- Seals the joint between a filter tray's floor and the funnel plate behind it, so that unfiltered air and water stay out of the cabinet.
- It also covers four openings in the tray's floor, each 4 x 14 mm, centred at x ±138 and at y 122 and -114.2 from the port's centre.
- It lies in a groove in the funnel plate: 2 mm deep, 5 mm wide, on a centreline 276 mm square with 5 mm corners, widened to 11 x 21 mm round each opening.
- Plate and floor meet face to face under four screws on a 250 mm square. Between screws the plate is only 2.3 mm of plastic, so it must not be pushed away.
- 20,000 a year.

A thin plate between distant screws calls for a very soft ring. Skinned polyurethane foam takes 14 kPa at 25 %, so about 19 kPa at the third by which the joint squeezes it. The ring and its pads cover 1,104 × 4 + 4 × 6 × 20 = 4,896 mm², so they push with at most about 4,896 × 0.019 = 93 N, or 23 N a side. Foaming it in a shut mould gives an endless ring with its pads in one piece; cutting it from sheet would waste the whole middle.

The ring is 4 mm wide, leaving 0.5 mm on each side in the groove for the foam to spread. It is 3 mm high in a groove of 2 mm, so closing the joint squeezes it by a third. The upper edges are rounded by 1.6 mm to a narrow crest.

Four pads of 10 x 20 mm leave 3 mm of foam round every opening.

The part in FreeCAD (millimetres):

```python
"""Gasket. Seals the funnel plate to the filter tray's floor. Drawn free; in its groove it is squeezed by a third"""

import FreeCAD as App
import Part
from FreeCAD import Vector

LUG_W = 12
CATCH_Y = 122
CATCH_LUG = 25
STAY_TOP = -121
STAY_LUG = 5.4
LUGS = [(CATCH_Y, CATCH_LUG), (STAY_TOP + LUG_W / 2 + 0.8, STAY_LUG)]
WINDOW_W, WINDOW_L = 4, LUG_W + 2
GASKET = 276
GASKET_R = 5
GASKET_W = 4
GASKET_T = 3
GASKET_LAND = 3
GROOVE = 2
grow = 0
height = GASKET_T
dome = 0.4 * GASKET_W


def rounded_plate(width, length, radius, x=0, y=0):
    """Plate of the full height, centred on x, y, with rounded upright edges"""
    plate = Part.makeBox(width, length, height, Vector(x - width / 2, y - length / 2, 0))
    uprights = [e for e in plate.Edges if abs(e.CenterOfMass.z - height / 2) < 0.01]
    return plate.makeFillet(radius, uprights)


land = GASKET_LAND + grow
outer, inner = [
    rounded_plate(GASKET + width, GASKET + width, GASKET_R + width / 2)
    for width in (GASKET_W + 2 * grow, -GASKET_W - 2 * grow)
]
pads = [
    rounded_plate(WINDOW_W + 2 * land, WINDOW_L + 2 * land, GROOVE + grow / 4, side * GASKET / 2, y)
    for y, _ in LUGS
    for side in (1, -1)
]
track = outer.cut(inner).multiFuse(pads).removeSplitter()
top_edges = [e for e in track.Edges if e.CenterOfMass.z > height - 0.01]
track = track.makeFillet(dome, top_edges)

result = track
Part.show(result)
```
